Please design the part that holds a valve body in the end wall of a glass vacuum chamber, working from inside. The valve's M14 x 1 shank comes through a 15 mm hole. The glass is 14 mm thick, give or take 1 mm, and the shank ends 24 mm from its outer face, with thread on the last 12 mm.

Outside, your part has to pull a hard land, 20 mm across, onto the glass. An O-ring round the land does the sealing. Somebody may tug the hose with 50 N sideways, 80.5 mm out from the glass.

Measured from the hole's axis, the flat glass inside ends at 10 mm on one side, where the chamber's corner begins to curve. A shelf can sit 12 mm above the axis. A rack is lowered past, 11.5 mm from the glass. Waste with water, alcohols, acetonitrile or hexane wets everything here, at 5 to 40 °C. Yearly need: 500.

The clamp has to keep the whole land on the glass while the hose is tugged. For a land of 20 mm round a 15 mm hole that takes 50 x 80.5 / 3.9 = 1,030 N, where 3.9 mm is (20² + 15²) / (8 x 20).

I turn a nut from PP hexagon bar. PP bears water, alcohols and acetonitrile and is soft against glass. It also relaxes, and hexane can swell it, so the lasting clamp is to be tested.

The nut is 8 mm thick. That leaves 2 mm of shank beyond it, so a wall 1 mm thicker still gets full thread. Over half the thread's cylinder the shear is 1,030 / (π x 14 x 8 / 2) = 6 MPa.

The bearing face is round, 18.5 mm across, so it stays on the flat glass. It carries 1,030 / 92 mm² = 11 MPa. A 30° bevel lifts the corners clear of the curve, and they are cut to 21 mm across, which passes under the shelf. The flats are 19 mm apart for a common spanner.

CAD program (FreeCAD, mm):

```python
"""Wall nut."""

import FreeCAD as App
import Part
from FreeCAD import Vector
from math import cos, radians, sin, tan

NUT_AF, NUT_CORNERS, NUT_T, NUT_FACE, NUT_BEVEL = 19, 21, 8, 18.5, 30  # clear of the chamber's corner and of a shelf above the nut
SHANK_D = 14


def turned(profile):
    """A solid of revolution about Z, from (diameter, z) points."""
    points = [Vector(0, d / 2, z) for d, z in profile]
    face = Part.Face(Part.makePolygon(points + points[:1]))
    return face.revolve(Vector(0, 0, 0), Vector(0, 0, 1), 360)


def nut_outline():
    """The nut's turned outline, from the round face that bears on the glass."""
    return [(NUT_FACE, NUT_T), (NUT_CORNERS, NUT_T - (NUT_CORNERS - NUT_FACE) / 2 * tan(radians(NUT_BEVEL))), (NUT_CORNERS, 0)]


corner_radius = NUT_AF / 2 / cos(radians(30))
corners = [Vector(corner_radius * cos(radians(a)), corner_radius * sin(radians(a)), 0) for a in range(0, 360, 60)]
hexagon = Part.Face(Part.makePolygon(corners + corners[:1]))
nut = hexagon.extrude(Vector(0, 0, NUT_T))
nut = nut.common(turned([(SHANK_D, 0), *reversed(nut_outline()), (SHANK_D, NUT_T)]))

result = nut.removeSplitter()
Part.show(result)
```
